Design the part that closes the rod end of a 170 bar hydraulic cylinder, guides its 22 mm rod and stops its piston. Depths are from the barrel's end face.

- Barrel: M53 × 1.5 thread to 13 mm deep, then a relief and a cone; 50 mm honed bore from 19 mm on.
- Oil port: 6 mm, centred 32 mm deep, never shut off.
- Piston stop: 43 mm deep, taking up to 33.4 kN.
- Rod seal 22 × 28 × 5.5 mm with a 1.5 mm backup ring; wiper 22 × 30 × 4 mm; static O-ring 45.5 × 2.5 mm.
- Outside, the rod's eye comes within 13 mm of the barrel's end.
- Removable for new seals with a pin spanner.
- Low mass; outdoors; 500 a year.

One turned piece in 7075 does everything, and at this strength aluminium saves mass. The piston's 33.4 kN falls on about 9 mm of engaged thread: 33,400 / (π × 52 × 9 × 0.5) = 45 MPa in shear.

Inside the bore, a 49.95 mm land carries the O-ring in a groove beyond the barrel's cone, where the honed wall begins. In front of it, a nose 36 mm across and 15 mm long reaches the stopping point. Round the nose, 7 mm of room keeps the port open.

The rod runs directly in the 22 mm bore. The seal's groove is 7.5 mm long for 7 mm of seal and backup ring, so the lips stay free. The wiper sits at the outer end.

The flange is 62 mm across and only 6 mm thick, which clears the rod's eye. Four 5 mm holes take the spanner. Thread, land and bore are cut in one chucking, so they run true.

The model, in build123d:

```python
"""Gland. Z runs outward from the nose's tip, where the piston stops; the barrel's end face lies at z = 43."""

from math import cos, radians, sin, tan
from build123d import *

EDGE = 0.5  # broken edge
LEAD = 1  # lead-in of nose, land and thread, and the flange's chamfer
DRILL_POINT = 118
BORE = 50
BARREL_D = 58
ROD_BORE = 22
GLAND_THREAD, GLAND_THREAD_L = (53, 1.5), 13
RELIEF_W = 3
GLAND_RELIEF_D = 50.6
GLAND_L, GLAND_FLANGE_D, GLAND_FLANGE_T = 49, 62, 6
GLAND_NOSE_D, GLAND_NOSE_L, GLAND_GROOVE = 36, 15, (46, 18, 3.15)
ROD_SEAL_GROOVE, WIPER_GROOVE, WIPER_LIP_D = (28, 25.5, 7.5), (30, 42, 4), 25
SPANNER_D, SPANNER_DEPTH, SPANNER_R = 5, 4, 24
RUNNING = 0.05


def polar(radius, angle):
    return radius * cos(radians(angle)), radius * sin(radians(angle))


def half_section(points):
    """The section of a turned piece from (diameter, z) points, to be revolved about Z."""
    with BuildSketch(Plane.XZ) as section:
        with BuildLine():
            Polyline(*[(d / 2, z) for d, z in points], close=True)
        make_face()
    return section.sketch


def groove(root_d, start, width, face_d):
    """The section of a groove between two diameters."""
    return half_section([(root_d, start), (face_d, start), (face_d, start + width), (root_d, start + width)])


def drilled(at, along, d, depth, thread=None, thread_depth=0):
    """The room that a drill leaves, with its point, and a thread at its major diameter."""
    point = d / 2 / tan(radians(DRILL_POINT / 2))
    mouth = [(thread, 0), (thread, thread_depth), (d, thread_depth)] if thread else [(d, 0)]
    with BuildPart() as room:
        revolve(half_section([(0, 0), *mouth, (d, depth), (0, depth + point)]), Axis.Z)
    return Plane(at, z_dir=along) * room.part


def rims(part, *diameters):
    """The round edges of these diameters on the two end faces."""
    levels = part.edges().filter_by(GeomType.CIRCLE).filter_by(Plane.XY).group_by(Axis.Z)
    return [edge for edge in levels[0] + levels[-1] if any(abs(2 * edge.radius - d) < 0.001 for d in diameters)]


thread_d = GLAND_THREAD[0]
flange, land_d = GLAND_L - GLAND_FLANGE_T, BORE - RUNNING
thread = flange - GLAND_THREAD_L
with BuildPart() as gland:
    revolve(half_section([(0, 0), (GLAND_NOSE_D, 0), (GLAND_NOSE_D, GLAND_NOSE_L), (land_d - 2 * EDGE, GLAND_NOSE_L), (land_d, GLAND_NOSE_L + LEAD),
                          (land_d, thread), (thread_d - 2 * LEAD, thread), (thread_d, thread + LEAD), (thread_d, flange),
                          (GLAND_FLANGE_D, flange), (GLAND_FLANGE_D, GLAND_L), (0, GLAND_L)]), Axis.Z)
    Hole(ROD_BORE / 2)
    chamfer(rims(gland, GLAND_NOSE_D, GLAND_FLANGE_D), LEAD)
    chamfer(rims(gland, ROD_BORE)[0], EDGE)
    revolve(groove(*GLAND_GROOVE, BORE), Axis.Z, mode=Mode.SUBTRACT)
    revolve(groove(GLAND_RELIEF_D, flange - RELIEF_W, RELIEF_W, BARREL_D), Axis.Z, mode=Mode.SUBTRACT)
    for seat in (ROD_SEAL_GROOVE, WIPER_GROOVE):
        revolve(groove(*seat, 0), Axis.Z, mode=Mode.SUBTRACT)
    with Locations((0, 0, GLAND_L)):
        Hole(WIPER_LIP_D / 2, GLAND_L - WIPER_GROOVE[1])
    for angle in range(0, 360, 90):
        add(drilled((*polar(SPANNER_R, angle), GLAND_L), (0, 0, -1), SPANNER_D, SPANNER_DEPTH), mode=Mode.SUBTRACT)

result = gland.part
```
